Two cross-beams under a cargo drone carry its battery case and its supply box, and hang between the legs. Design the beam. Datum: its middle, at the height of the rails' axes.

- Rails: two 12 mm tubes running fore and aft through the beam at ±77.5 mm.
- Stays: a 10 mm tube comes in level from each side and ends 88.5 mm from the middle. Each has a 3 mm fore-and-aft cross hole 7 mm from that end.
- Battery tray: flat underside 9.5 mm above datum, 1.5 mm thick, with M3 nuts at ±20 and ±44 mm on the beam's centreline.
- The box's walls reach up to 9.5 mm below datum.
- Loads at the worst beam: 115 N down on each rail, plus 62 N from the battery.
- No joint may depend on adhesive alone where the stays come in.
- 120 a year.

Three sets of tubes and screws meet here at fixed places, so accuracy counts more than shape. I mill it from 6061 and drill the cross holes in a jig.

The beam is 207 mm long and 14 mm thick. Its ends are 18 mm deep, to surround the rails and stays, and clear the box's walls by 1 mm. Between them only a 9 mm web is left under the tray, which lets an M3 x 12 screw reach through web, tray and nut.

Taking the stay pins as supports, the moment in the web is 115 × 18 + 31 × 63.5 = 4.0 N m. Across a screw hole the section is 10.6 x 9 mm, so the stress is 28 MPa.

The tube bores have 0.1 mm of play for adhesive and a chamfered mouth. Each stay goes 15 mm deep, and a 3 mm hole takes a pin through it. About 5 mm of metal remains between stay and rail. The web meets the ends in 5.5 mm radii, within reach of a 10 mm cutter.

The model, in FreeCAD:

```python
"""Rail beam, drawn lying down: the origin is the datum, x runs across the drone, y is up, and z (UP in this program) points aft."""

import FreeCAD as App
import Part
from FreeCAD import Vector

UP = Vector(0, 0, 1)
DOWN = Vector(0, 0, -1)
RIGHT = Vector(0, -1, 0)
BOTH = (-1, 1)
M3_CLEAR = 3.4
LEAD_IN = 0.5
CROSS_PIN = 3
RAIL_Y = 77.5
RAIL_Z = 342.5
RAIL_D = 12
STAY_D = 10
STAY_Y = 88.5
STAY_PIN = 7
BEAM_T, BEAM_OUT, BEAM_WEB, BEAM_UNDER, BEAM_SCREWS, GLUE = 14, 26, 9, 8.5, (20, 44), 0.1  # a beam joins each pair of stays
CASE_Z = 352


def hole(at, way, d, depth):
    return Part.makeCylinder(d / 2, depth, Vector(*at), way)


def mouth(at, way, d):
    """The lead-in of a bore."""
    return Part.makeCone(d / 2 + LEAD_IN, d / 2 - LEAD_IN, 2 * LEAD_IN, Vector(*at), way)


top, end, cheek = CASE_Z - RAIL_Z, RAIL_Y + BEAM_OUT, RAIL_Y - 9
half = [(cheek, top - BEAM_WEB), (cheek, -BEAM_UNDER), (end, -BEAM_UNDER), (end, top)]
outline = half + [(-x, y) for x, y in half[::-1]]
points = [Vector(x, y, -BEAM_T / 2) for x, y in outline]
beam = Part.Face(Part.makePolygon(points + points[:1])).extrude(Vector(0, 0, BEAM_T))

# the upright edges are the only ones centred on z = 0
upright = [e for e in beam.Edges if abs(e.CenterOfMass.z) < 0.01]
inner = [e for e in upright if abs(e.CenterOfMass.y - (top - BEAM_WEB)) < 0.01]
beam = beam.makeFillet(5.5, inner)
upright = [e for e in beam.Edges if abs(e.CenterOfMass.z) < 0.01]
beam = beam.makeFillet(2, [e for e in upright if abs(e.CenterOfMass.x) > RAIL_Y])

cuts = []
for s in BOTH:
    cuts += [
        hole((s * RAIL_Y, 0, -BEAM_T), UP, RAIL_D + GLUE, 2 * BEAM_T),
        hole((s * STAY_Y, 0, 0), Vector(s, 0, 0), STAY_D + GLUE, BEAM_OUT),
        mouth((s * RAIL_Y, 0, BEAM_T / 2), DOWN, RAIL_D + GLUE),
        mouth((s * end, 0, 0), Vector(-s, 0, 0), STAY_D + GLUE),
        hole((s * (STAY_Y + STAY_PIN), 0, -BEAM_T), UP, CROSS_PIN, 2 * BEAM_T),
    ]
    for x in BEAM_SCREWS:
        cuts.append(hole((s * x, top, 0), RIGHT, M3_CLEAR, BEAM_WEB))

for tool in cuts:
    beam = beam.cut(tool)

result = beam.removeSplitter()
Part.show(result)
```
